Both ends of a small servo rotor have to be closed by a ring, 40,000 a year in all. It gives the magnets an end stop when they are glued on, and metal that can be drilled away to balance the rotor.

- Shaft: 15.95 diameter.
- Magnets: on the core at radius 12, reaching out to 14.4. Their end faces rest on the ring.
- A glass band lies outside the magnets, at radius 14.4 to 14.6.
- Stator bore: radius 15.
- Axial room: 4.5 mm at the rear end. At the front end the ring sits between the core and a shaft collar of 19 diameter, 3.5 mm apart.
- The ring must not lead the magnets' flux from pole to pole.
- Rotor: 0.4 kg, up to 5,000 rpm, about 100 °C.

Steel would short the magnets' ends together, so the ring is aluminium, 6061-T6, turned from bar. It is a plain washer shape that a bar lathe finishes without special tooling.

The outside is 28.5 mm. That backs the magnets over most of their height, yet stays inside the glass band and 0.75 mm clear of the stator. The 16 mm bore leaves 0.05 mm on the shaft for a compound that bonds the ring on.

The thickness is 3.5 mm, to fill the gap at the front collar and give depth for balancing. A hole 3 mm across and 2.5 mm deep at 11.5 mm radius clears the collar by 0.5 mm and removes 0.05 g, or about 0.55 g mm. Balance grade G2.5 at 5,000 rpm allows this 0.4 kg rotor about 1.9 g mm in all, so a few such holes make a fine enough correction.

All edges have a 0.3 mm chamfer, which helps the ring onto the shaft.

CAD program (FreeCAD, mm):

```python
"""Small balance ring."""

import FreeCAD as App
import Part
from FreeCAD import Vector

# Rotor
core_seat = 16
ring = (28.5, 3.5)

d, t = ring
part = Part.makeCylinder(d / 2, t).cut(Part.makeCylinder(core_seat / 2, t + 2, Vector(0, 0, -1)))
part = part.makeChamfer(0.3, [e for e in part.Edges if isinstance(e.Curve, Part.Circle)])

result = part
Part.show(result)
```
